Please draw the third reduction gear of a micro servo. It runs loose on a fixed 1.2 mm steel pin between a collar below, at z = -0.05, and a seat at z = 5.2.

Both neighbours turn on one axis, 6.02 mm from the pin. The driver has 10 teeth of module 0.3, shifted +0.25, from z = -0.45 to 1.7; your gear turns at a third of its speed. The driven wheel has 22 teeth of module 0.4, shifted -0.2, from z = 1.9 to 4.9, and turns 2.75 times slower than yours. All teeth have a 20° pressure angle.

With the output stalled at 78 mN·m the driven wheel's teeth take 17.7 N. In normal running the gear reaches 900 rpm, greased. The room round the pin is 9.9 mm across up to z = 2, and 4.6 mm on the side away from the driven wheel above that. Quantity: 50,000 a year.

The ratios fix 30 teeth on the wheel and 8 on the pinion, and I mould both in one piece of acetal. That is cheaper than cutting and joining them, and it runs well on steel.

The pinion is the weak point. Of the 17.7 N, 13.8 bend a tooth loaded at its tip: 6 × 13.8 × 0.72 / (3 × 0.67²) = 44 MPa before the notch, against a yield of 65 to 70. I shift its teeth outward by 0.2 of a module to thicken the roots, and run them 3.45 mm long so that they cover the driven wheel's whole face. The wheel needs only 1.6 mm of face. It is shifted inward by 0.25, which keeps it to 9.4 mm across.

The bore is moulded at 1.24 mm. Overall length is 5.15 mm, leaving 0.05 mm of end play at the seat, where a small 2.2 mm collar rubs instead of the teeth. Three gates sit in wells 0.25 mm deep, so their stubs stay below the face.

CAD program (build123d, mm):

```python
"""Gear 3."""

from collections import namedtuple
from math import acos, cos, degrees, pi, radians, sin, tan
from build123d import *

CAP_H = 3.8
MIDDLE_H = 11.9
LEAD_IN = 0.15
DECK_DROP = 0.5  # the gear deck lies below the upper seam
SEAM_Z = CAP_H + MIDDLE_H
DECK_Z = SEAM_Z - DECK_DROP
Teeth = namedtuple("Teeth", "count module shift addendum dedendum")
WHEEL_3 = Teeth(30, 0.3, -0.25, 0.9, 1.25)
PINION_3 = Teeth(8, 0.4, 0.2, 1.05, 1.05)
FACE_1, FACE_2, FACE_3, OUTPUT_FACE = 0.8, 0.9, 1.6, 3
PRESSURE_ANGLE = 20
TOOTH_THINNING = 0.01
DECK_GAP, GAP_1, GAP_2, GAP_3, END_PLAY = 0.2, 0.35, 0.45, 0.3, 0.05  # 0.2 stays between two wheels when all end plays go the wrong way
BORE_PLAY = 0.04
GATE_CIRCLE_R, GATE_WELL_D, GATE_WELL_DEPTH, GATES = 2.2, 1.2, 0.25, 3  # the gates' stubs lie sunk in the wheels' undersides
COLLAR_D = 2.2
COLLAR_H = 0.1
GEAR_1_Z = DECK_Z + DECK_GAP
GEAR_2_Z = GEAR_1_Z + FACE_1 + GAP_1
GEAR_3_Z = GEAR_2_Z + FACE_2 + GAP_2
OUTPUT_Z = GEAR_3_Z + FACE_3 + GAP_3
PIN_D = 1.2
PIN_SEAT_Z = OUTPUT_Z + OUTPUT_FACE + GAP_3
ON_BASE = (Align.CENTER, Align.CENTER, Align.MIN)


def level(z):
    return Plane.XY.offset(z)


def polar(radius, angle):
    return radius * cos(radians(angle)), radius * sin(radians(angle))


def tip_radius(teeth):
    return teeth.module * (teeth.count / 2 + teeth.shift + teeth.addendum)


def gear_outline(teeth):
    """Involute teeth with round roots; one tooth points along +x."""
    alpha, pitch = radians(PRESSURE_ANGLE), 360 / teeth.count
    pitch_r = teeth.module * teeth.count / 2
    base_r, tip_r = pitch_r * cos(alpha), tip_radius(teeth)
    root_r = pitch_r + teeth.module * (teeth.shift - teeth.dedendum)
    foot_r = max(base_r, root_r + 0.25 * teeth.module)
    thickness = teeth.module * (pi / 2 + 2 * teeth.shift * tan(alpha)) - TOOTH_THINNING

    def flank(radius, angle, side):
        roll = acos(base_r / radius)
        return polar(radius, angle + side * degrees(thickness / pitch_r / 2 + tan(alpha) - alpha - tan(roll) + roll))

    radii = (foot_r, (foot_r + tip_r) / 2, tip_r)
    with BuildSketch() as outline:
        with BuildLine():
            for angle in (n * pitch for n in range(teeth.count)):
                ThreePointArc([flank(r, angle, -1) for r in radii])
                ThreePointArc(flank(tip_r, angle, -1), polar(tip_r, angle), flank(tip_r, angle, 1))
                ThreePointArc([flank(r, angle, 1) for r in reversed(radii)])
                ThreePointArc(flank(foot_r, angle, 1), polar(root_r, angle + pitch / 2), flank(foot_r, angle + pitch, -1))
        make_face()
    return outline.sketch


def gap_toward(teeth, angle):
    """Turns a gear so that a tooth gap points along that angle."""
    return Rot(0, 0, angle + 180 / teeth.count)


wheel = WHEEL_3
face = FACE_3
pinion = PINION_3
length = PIN_SEAT_Z - GEAR_3_Z - END_PLAY
shaft_d = PIN_D
toward = 0

with BuildPart() as gear:
    extrude(Rot(0, 0, toward) * gear_outline(wheel), amount=face)
    extrude(level(face) * gap_toward(pinion, toward) * gear_outline(pinion), amount=length - COLLAR_H - face)
    Cylinder(COLLAR_D / 2, length, align=ON_BASE)
    with Locations(Plane.YX):
        CounterSinkHole((shaft_d + BORE_PLAY) / 2, shaft_d / 2 + LEAD_IN)
    with PolarLocations(GATE_CIRCLE_R, GATES):
        Cone(GATE_WELL_D / 2, GATE_WELL_D / 2 - GATE_WELL_DEPTH, GATE_WELL_DEPTH, align=ON_BASE, mode=Mode.SUBTRACT)

result = gear.part
```
